A diaphragm pump needs its central housing, 1,500 a year. Sizes are mm from its centre, x along the shaft, z up.
- Heads, 120 square, at y ±106: spigot 114.2 × 2, eight M5 on a 124 circle, 30° and 60° off the axes; gas pushes each with 850 N.
- Each spigot clamps a rubber rim 112.6 across, 2.8 thick, 5.2 over its outer 3.
- Motor saddle at x 60, entering to x 22, 122 × 119.5: M5 at y ±101, z ±42; 4 mm pins at (80, 55), (−80, −55).
- Front cover 191.5 × 119.5 × 5.5, flush at x −60: M3 at x −55, y ±57.5, above and below, in bosses 7 wide that reach in to x −51.5.
- Handle blocks at z 63, x 19 to 49, y ±60.5 to ±98.5: M5 at x 39, y ±78, ±93.
- Feet: M6 at x −36, y ±69.
- The crank sweeps a radius of 49 and warms the housing.

Saddle and cover enter from the two ends, so the housing can be one hollow section running along x. I extrude it in 6063-T6, saw it, and mill the ends to 120 mm, then the openings and seats.

The side walls are 10 mm thick. Each takes a seat 4.6 mm deep with a groove to 6.4 mm, which leaves 3.6 mm behind it. With the spigot 2 mm in, the rubber is squeezed from 2.8 to 2.6 mm and its bead from 5.2 to 4.4 mm. A 98 mm bore opens the middle, with a 2 mm bevel under the rubber. The walls also give the M5 head screws two diameters of thread.

Solid corners 13 mm thick take the threads for handle and feet, and the pins. Between them the roof and floor are only 3 mm where milled. Top and bottom of the housing each carry 14 cooling ribs 2.5 mm high. Pads 32 mm wide are milled flat through the ribs for the handle blocks.

CAD program (build123d, mm):

```python
"""Crankcase."""

from math import cos, radians, sin
from build123d import *

UP = (Align.CENTER, Align.CENTER, Align.MIN)
DOWN = (Align.CENTER, Align.CENTER, Align.MAX)
CUT = Mode.SUBTRACT
SIDES = (-1, 1)
PITCH = {3: 0.5, 4: 0.7, 5: 0.8, 6: 1, 8: 1.25}
CLEAR = {3: 3.4, 4: 4.5, 5: 5.5, 6: 6.6}
SQUARE = 120
HALF = SQUARE / 2
CASE_IN, CASE_OUT = 96, 106
SKIN, ROOF = 3, 97
RIB_H, RIB_W, RIB_PITCH, RIBS = 2.5, 5, 11.5, 14
EDGE_RIB = 83
DECK = HALF + SKIN
CORNER_Y, CORNER_Z = 63.5, 50  # solid corners of the profile, which take the threads
COVER_T = SKIN + RIB_H
COVER_R = 3
COVER_SCREW_Y, COVER_SCREW_IN = 5 * RIB_PITCH, 5  # two screws above, and two below
OPENING_STOCK, OPENING_W, OPENING_R, COVER_REACH, SADDLE_REACH = 0.5, 140, 7.5, 9, 39  # the opening is milled to size where cover and saddle go in
CASE_BORE = 98
CASE_BEVEL = 2
HEAD_THREAD = 14
SADDLE_THREAD = 12
FRONT_FOOT = (-36, 6 * RIB_PITCH)
SADDLE_T = 6
SADDLE_SCREWS = [(s * 101, t * 42) for s in SIDES for t in SIDES]
SADDLE_PINS, PIN_D, PIN_L = [(s * 80, s * 55) for s in SIDES], 4, 16  # they take the rods' thrust
PIN_HOLE = PIN_L - SADDLE_T + 1
RIM_SINK = 2  # the head's spigot clamps the diaphragm this far inside the crankcase
RECESS_D, RECESS_H, GROOVE_D, GROOVE_H = 114.8, RIM_SINK + 2.6, 106.4, RIM_SINK + 4.4
HEAD_SCREWS = [(62 * cos(radians(a + q)), 62 * sin(radians(a + q))) for q in (0, 90, 180, 270) for a in (30, 60)]
HANDLE_X = 39
LUG_Y = 78
HEEL = 10
BLOCK_W = 30
BLOCK_FROM = 60.5
BLOCK_SCREW_Y = 93
BLOCK_X, PAD_W = HANDLE_X + HEEL - BLOCK_W / 2, BLOCK_W + 2


def turned(*profile):
    """A solid of revolution about z from (radius, z) corners."""
    with BuildPart() as solid:
        with BuildSketch(Plane.XZ):
            Polygon(*profile, align=None)
        revolve(axis=Axis.Z)
    return solid.part


def tapped(d, depth, pitch=None):
    """A threaded hole going down from z = 0, with its tap drill running on."""
    pitch = pitch or PITCH[d]
    core, end = (d - pitch) / 2, depth + 2.5 * pitch
    return turned((0, 0), (d / 2, 0), (d / 2, -depth), (core, -depth), (core, -end), (0, -end))


def facing(origin, normal, x_dir=None):
    return Plane(origin=origin, x_dir=x_dir, z_dir=normal).location


def ribs():
    """The cooling ribs of crankcase and cover, standing on y = 0."""
    with BuildSketch() as row:
        with GridLocations(RIB_PITCH, 0, RIBS, 1):
            Trapezoid(RIB_W, RIB_H, 70, align=(Align.CENTER, Align.MIN))
        fillet(row.vertices().group_by(Axis.Y)[-1], 1.2)
    return row.sketch


def crankcase_section(stock=0):
    """The profile with 0.5 of stock in its opening. The faces that take the heads are extruded with stock too; at stock = 0 they are drawn as milled."""
    crest, inside = DECK + RIB_H, HALF - OPENING_STOCK
    with BuildSketch() as section:
        Polygon((0, inside), (CORNER_Y, inside), (CORNER_Y, CORNER_Z), (CASE_IN, CORNER_Z), (CASE_IN, 0), (CASE_OUT + stock, 0), (CASE_OUT + stock, HALF), (ROOF, HALF),
                (ROOF, HALF + 1.5), (ROOF - 6, crest), (EDGE_RIB + 1, crest), (EDGE_RIB, DECK), (0, DECK), align=None)
        fillet([v for v in section.vertices() if CORNER_Y <= v.X <= CASE_IN and CORNER_Z <= v.Y <= HALF], 1.5)
        fillet([v for v in section.vertices() if v.Y == crest], 1.5)
        mirror(about=Plane.YZ)
        with Locations((0, DECK)):
            add(ribs())
        mirror(about=Plane.XZ)
    return section.sketch


with BuildPart() as case:
    with BuildSketch(Plane.YZ):
        add(crankcase_section())
    extrude(amount=HALF, both=True)
    with BuildSketch(Plane.YZ.offset(-HALF)):  # the cover's seat
        RectangleRounded(2 * CASE_IN, SQUARE, COVER_R)
    extrude(amount=COVER_T, mode=CUT)
    for x, reach in ((-HALF, COVER_REACH), (HALF, -SADDLE_REACH)):
        with BuildSketch(Plane.YZ.offset(x)):
            RectangleRounded(OPENING_W, SQUARE, OPENING_R)
        extrude(amount=reach, mode=CUT)
    seat = turned((0, 0), (RECESS_D / 2, 0), (RECESS_D / 2, -GROOVE_H), (GROOVE_D / 2, -GROOVE_H), (GROOVE_D / 2, -RECESS_H), (CASE_BORE / 2 + CASE_BEVEL, -RECESS_H),
                  (CASE_BORE / 2, -RECESS_H - CASE_BEVEL), (CASE_BORE / 2, CASE_IN - CASE_OUT - 1), (0, CASE_IN - CASE_OUT - 1))
    for s in SIDES:
        with Locations(facing((0, s * CASE_OUT, 0), (0, s, 0), (1, 0, 0))):
            add(seat, mode=CUT)
            with Locations(*HEAD_SCREWS):
                add(tapped(5, HEAD_THREAD), mode=CUT)
        with Locations((BLOCK_X, s * (BLOCK_FROM + 20 - 2), DECK)):  # flat for the handle block
            Box(PAD_W, 40, RIB_H, align=UP, mode=CUT)
        with Locations((HANDLE_X, s * LUG_Y, DECK), (HANDLE_X, s * BLOCK_SCREW_Y, DECK)):
            Cylinder(5 / 2, DECK - CORNER_Z, align=DOWN, mode=CUT)
        with Locations((FRONT_FOOT[0], s * FRONT_FOOT[1], -DECK)):
            Cylinder(6 / 2, DECK - CORNER_Z, align=UP, mode=CUT)
        with Locations((COVER_SCREW_IN - HALF, s * COVER_SCREW_Y, 0)):
            Cylinder(CLEAR[3] / 2, 2 * DECK, mode=CUT)
    with Locations(*[facing((HALF, y, z), (1, 0, 0)) for y, z in SADDLE_SCREWS]):
        add(tapped(5, SADDLE_THREAD), mode=CUT)
    with Locations(*[facing((HALF, y, z), (1, 0, 0)) for y, z in SADDLE_PINS]):
        Cylinder(PIN_D / 2, PIN_HOLE, align=DOWN, mode=CUT)

result = case.part
```
